- Job: give a robot's cable loop a smooth floor to roll and slide on inside the cast base, as the robot turns ±170° at up to 175°/s.
- Datum: the turn axis and the gallery's flat floor.
- The floor is flat from radius 178 to radius 238, between a central pedestal and the outer wall. Both run into it with 10 mm fillets.
- The cable bundle is about 36 mm thick and lies at a mean radius of 205.
- A cast boss for a cable clip rises from the floor at radius 232, 145° anticlockwise from straight ahead. It is 27 mm across at floor level.
- The gallery is open from above until the turret goes on. The floor is painted iron; some water may get in.
- 400 a year.

The cable only needs something slippery between it and the painted iron, so this is a thin sheet and not a machined track. I use 2 mm self-adhesive polyester, cut by laser. The glue backing avoids screw heads in the cable's path.

The ring runs from radius 179 to 237. That leaves about 1 mm to the fillet at each side, so it lies flat, and it covers the bundle's 187 to 223 with room for the loop to wander. A 30 mm round cut-out clears the clip's boss by 1.6 mm all round. It breaks through the outer edge, because the boss stands close to the wall.

The part in CadQuery (millimetres):

```python
"""Glide ring."""

import math
import cadquery as cq


def polar(r, degrees, x=0, y=0):
    return x + r * math.cos(math.radians(degrees)), y + r * math.sin(math.radians(degrees))


TRUNK_CLIP = {"d": 36, "width": 20, "screw": 6}


def clip_reach(clip):
    """From the screw to the middle of the bundle."""
    return clip["d"] / 2 + clip["screw"] + 3


DRUM_R = 256
DRUM_WALL = 8
PEDESTAL_R = 167
LOOP_R, LOOP_ANGLE = 205, 145                   # the harness rolls round the pedestal between two clips
LOOP_CLIP = polar(LOOP_R + clip_reach(TRUNK_CLIP), LOOP_ANGLE)
GLIDE_T = 2

result = (
    cq.Workplane("XY")
    .circle(DRUM_R - DRUM_WALL - 11)
    .circle(PEDESTAL_R + 12)
    .extrude(GLIDE_T)
    .cut(cq.Workplane("XY").center(*LOOP_CLIP).circle(30 / 2).extrude(GLIDE_T))
)
```
